High-frequency current, 13.56 MHz and up to 45 A, must pass through the 25 mm ceiling of a vacuum chamber. Design the conductor at the centre of that feedthrough; one goes into each of 40 machines a year. Heights are from the ceiling's outer face, upward positive.

An insulating bush surrounds the conductor from -35 to 18 mm. It centres it in a 14.1 mm bore between 1.5 and 11.5, and above that holds an O-ring of 14 x 3.5 mm in a 19.4 mm recess, open at 18. A washer 4 mm thick with a 12.2 mm bore closes the recess, under an M12 x 1 nut 6 mm high, tightened to 5 N m. The bush must not be squeezed endways.

Below, a bus bar is screwed on at -45 with a vented M6 screw, bored through so that it traps no air in a blind hole; above, a coil's lug with M6 at 34. The lower end sees plasma. Tightening the nut must not twist the bus.

At this frequency current flows in a skin some 0.03 mm deep. Over 79 mm of 14 mm aluminium bar that gives about 2.6 milliohms, or 5 W at 45 A. Aluminium 6061-T6 is therefore good enough, and it can stand bare in the plasma.

The bar is turned in steps. The 14 mm land passes through the bush and seals on the O-ring. At 18 mm it drops to the M12 x 1 thread, and the nut locks the washer against that shoulder, metal to metal. Below the bush a 20 mm collar begins at -35.5, half a millimetre clear, so the bush is retained but never squeezed. The same diameter gives the bus a broad contact face.

Flats 10 mm apart start at 29 mm, just above the nut. A spanner there takes the tightening torque before it reaches the bus. Each end has an M6 thread 16 mm deep.

The part in build123d (millimetres):

```python
"""RF conductor. Takes the bus below and the coil's lug above; z = 0 is the wall's outer face."""

from build123d import *

X, Y, Z = Vector(1, 0, 0), Vector(0, 1, 0), Vector(0, 0, 1)
BOTH = (-1, 1)
PITCH = {3: 0.5, 4: 0.7, 5: 0.8, 6: 1, 8: 1.25, 10: 1.5, 12: 1.75, 16: 2}
ROOM_D = 603
WALL = 25
FACE_Y = 820
BACK_Y = FACE_Y - ROOM_D
REAR_Y = BACK_Y - WALL
FEED_D = 14
FEED_THREAD = 12
FEED_COLLAR = 20
FEED_T = 18
FEED_PLAY = 0.5
STEM_FLATS, STEM_FLATS_Z = 10, FEED_T + 11  # a spanner holds them while the nut is tightened to 5 N m, with locking compound
SPACER = 20
CONDUCTOR_TOP, CONDUCTOR_TAP = 34, 16
WATER_Y = 125
WATER_SOCKET = 11


def at(point, z=Z, x=None):
    """The place at a point whose z axis runs along z."""
    z = Vector(z)
    x = x if x is not None else Y if abs(z.X) > 0.999 else -X if z.Y > 0.999 else X
    return Plane(origin=point, x_dir=x, z_dir=z).location


def block(a, b, mode=Mode.ADD):
    """A box between two opposite corners."""
    a, b = Vector(a), Vector(b)
    with Locations((a + b) / 2):
        Box(*(abs(size) for size in b - a), mode=mode)


def boss(d, places, way, length, mode=Mode.ADD):
    with Locations(*[at(place, way) for place in places]):
        Cylinder(d / 2, length, align=(Align.CENTER, Align.CENTER, Align.MIN), mode=mode)


def drill(d, places, way, depth):
    boss(d, places, way, depth, Mode.SUBTRACT)


def tap(d, places, way, depth):
    """Blind tapped holes; the core drill goes three pitches further."""
    drill(d, places, way, depth)
    drill(round(d - PITCH[d], 1), places, way, depth + 3 * PITCH[d])


def turned(profile, mode=Mode.ADD):
    """A profile of (diameter, z), revolved about z."""
    with BuildSketch(Plane.XZ) as section:
        with BuildLine():
            Polyline(*[(d / 2, z) for d, z in profile], close=True)
        make_face()
    revolve(section.sketch, Axis.Z, mode=mode)


STEM_TIP = REAR_Y - WATER_Y - WATER_SOCKET
FEED_INSIDE = -WALL - 10
COLLAR_Z = FEED_INSIDE - FEED_PLAY
SEAL_LAND_END = [(FEED_D, FEED_T - 0.5), (FEED_D - 0.2, FEED_T), (FEED_THREAD, FEED_T)]  # the shoulder on which the nut locks the washer


def stem_flats():
    """On the thread's end, beyond the nut, so that no torque reaches what lies inside the wall."""
    for side in BOTH:
        block((side * STEM_FLATS / 2, -FEED_THREAD, STEM_FLATS_Z), (side * FEED_THREAD, FEED_THREAD, STEM_TIP), Mode.SUBTRACT)


with BuildPart() as conductor:
    turned([(0, -WALL - SPACER), (FEED_COLLAR, -WALL - SPACER), (FEED_COLLAR, COLLAR_Z), (FEED_D, COLLAR_Z), *SEAL_LAND_END,
            (FEED_THREAD, CONDUCTOR_TOP - 0.5), (FEED_THREAD - 1, CONDUCTOR_TOP), (0, CONDUCTOR_TOP)])
    stem_flats()
    tap(6, [(0, 0, -WALL - SPACER)], Z, CONDUCTOR_TAP)
    tap(6, [(0, 0, CONDUCTOR_TOP)], -Z, CONDUCTOR_TAP)

result = conductor.part
```
